- Purpose: connects a valve's port tube to a vacuum line by a clamp and centring ring.
- Datum: the sealing face.
- Line side: KF40 to ISO 2861, which sets 55 mm outside diameter, a recess of 41.2 × 2.5 mm, a 3.0 mm rim and a 15° clamping back.
- Tube side: 304 tube, 38.1 mm outside and 34.8 mm bore, ending 4.5 mm behind the datum.
- The tube is welded from the vacuum side, with no trapped gap open to the vacuum.
- The flange must hold the tube square for welding.
- High vacuum inside; bakes at 150 °C.
- 3,000 a year, two per valve.

The standard fixes the front, so the free choices are all behind the clamping cone. The flange is turned from 304 bar, which welds to the tube without a change of metal.

A socket of 38.25 mm, 8.2 mm deep, takes the tube with 0.15 mm of play and holds it square. The tube stops on a 2 mm thick shoulder with the same 34.8 mm bore. Their seam is open to the bore, where the torch can close it from the vacuum side.

The hub is 42 mm across, leaving 1.9 mm of wall round the socket, close to the tube's 1.65 mm. The 15° back runs down to the hub 4.7 mm behind the face. The hub ends at 12.7 mm. Outer edges at the face and hub end are broken by 0.3 mm.

The part in build123d (millimetres):

```python
"""Port flange."""

from math import radians, tan
from build123d import *

KF_D, KF_RIM, KF_TAPER, RECESS_D, RECESS_H = 55, 3, 15, 41.2, 2.5
HUB_D, KF_H, KF_LAND = 42, 12.7, 4.5
KF_BACK = KF_RIM + (KF_D - HUB_D) / 2 * tan(radians(KF_TAPER))
PORT_D = 34.8
SOCKET_D = 38.25
EDGE = 0.3  # broken edges
STANDING = (Align.CENTER, Align.CENTER, Align.MIN)


def half_section(*corners):
    """The half section of a round piece, from corners given as (diameter, z)."""
    with BuildSketch(Plane.XZ) as sketch:
        with BuildLine():
            Polyline([(d / 2, z) for d, z in corners], close=True)
        make_face()
    return sketch.sketch


def rims(part, d):
    """The round edges of one diameter, lowest first."""
    return part.edges().filter_by(GeomType.CIRCLE).filter_by(lambda e: abs(2 * e.radius - d) < 0.001).sort_by(Axis.Z)


with BuildPart() as flange:
    revolve(half_section((0, 0), (KF_D, 0), (KF_D, KF_RIM), (HUB_D, KF_BACK), (HUB_D, KF_H), (0, KF_H)), Axis.Z)
    Cylinder(RECESS_D / 2, RECESS_H, align=STANDING, mode=Mode.SUBTRACT)
    with Locations((0, 0, KF_H)):
        CounterBoreHole(PORT_D / 2, SOCKET_D / 2, KF_H - KF_LAND)
    chamfer([rims(flange, KF_D)[0], rims(flange, HUB_D)[-1]], EDGE)

result = flange.part
```
